A test rig pushes a metal bar along a horizontal line. A roller guide keeps the bar on that line, and this upright carries the guide from the base. Heights count from the top of the base rail.

- Foot: welded on a rail 60 mm wide, centred on it.
- Guide: its flat stem lies against one face of the upright, in a plane 30 mm from the rail's middle. Two M10 bolts hold it, at 805 and 845 mm, running along the bar's direction through spacer tubes of 20 mm outside diameter that are welded into the upright.
- Top: closed by a welded plate, 58 mm square and 3 mm thick, whose upper face lies at 865 mm.
- Load: if the bar jams in the guide, 500 N along the bar line, at 990 mm.
- The upright should then give by no more than about 3 mm at that height.
- Indoors, painted. Two a year.

A jam bends the post like a cantilever: 500 N × 990 mm = 495 N m at the foot. I use S235 square tube, 60 × 60 × 3 mm, sawn square at both ends.

Its section modulus is about 11,700 mm³, so the foot sees 42 MPa. Treated as one bar up to the load, it gives by 500 × 990³ / (3 × 210,000 × 351,000) = 2.2 mm. A 30 × 2 tube, with 1815 mm³, would reach 273 MPa and yield.

The 60 mm width also puts the post's face exactly 30 mm from the rail's middle, where the stem must lie, with no packing. The length is 862 mm, which leaves 3 mm for the top plate.

Two 20 mm holes run through both walls at 805 and 845 mm for the spacer tubes. They sit near the top, where the bending moment is small.

The part in build123d (millimetres):

```python
"""Guide post, lying along x with its foot at x = 0; the bolt holes run along z.

POST_TOP and POST_BOLT_ZS count from the floor, 60 mm below the top of the base rail.
"""

import math
from build123d import *

RAIL, RAIL_WALL = 60, 3  # width and wall of the post's tube; the base rail is as wide and as high
POST_TOP = 925
CAP_T = 3
POST_BOLT_ZS = (865, 905)
CRUSH = {8: 14, 10: 20, 12: 22}  # sleeves welded into a tube where a bolt passes through it
CUT = Mode.SUBTRACT
PX = (1, 0, 0)
PY = (0, 1, 0)
PZ = (0, 0, 1)


def at(x=0, y=0, z=0, up=PZ, along=None):
    """A place whose own z points along up and whose own x along along."""
    return Location(Plane((x, y, z), x_dir=along or (PY if up[0] else PX), z_dir=up))


def outline(points):
    """A closed sketch; a third number rounds that corner."""
    with BuildSketch() as shape:
        with BuildLine():
            Polyline([p[:2] for p in points], close=True)
        make_face()
        for x, y, r in [p for p in points if len(p) == 3]:
            fillet(shape.vertices().sort_by_distance((x, y, 0))[0], r)
    return shape.sketch


w = RAIL
wall = RAIL_WALL
length = POST_TOP - CAP_T - RAIL
mitres = (0, 0)
h = None
across = ()
down = [(CRUSH[10], z - RAIL) for z in POST_BOLT_ZS]

h = h or w
start, end = (math.tan(math.radians(m)) * w for m in mitres)
with BuildPart() as piece:
    with BuildSketch(Plane.YZ.offset(-w)):
        RectangleRounded(w, h, 2 * wall)
        RectangleRounded(w - 2 * wall, h - 2 * wall, wall, mode=CUT)
    extrude(amount=length + 2 * w)
    extrude(outline([(-start, -w), (length - end, -w), (length + end, w), (start, w)]), h, both=True, mode=Mode.INTERSECT)
    for way, holes in ((PY, across), (PZ, down)):
        for d, x in holes:
            with Locations(at(x, up=way)):
                Cylinder(d / 2, 2 * w, mode=CUT)

result = piece.part
```
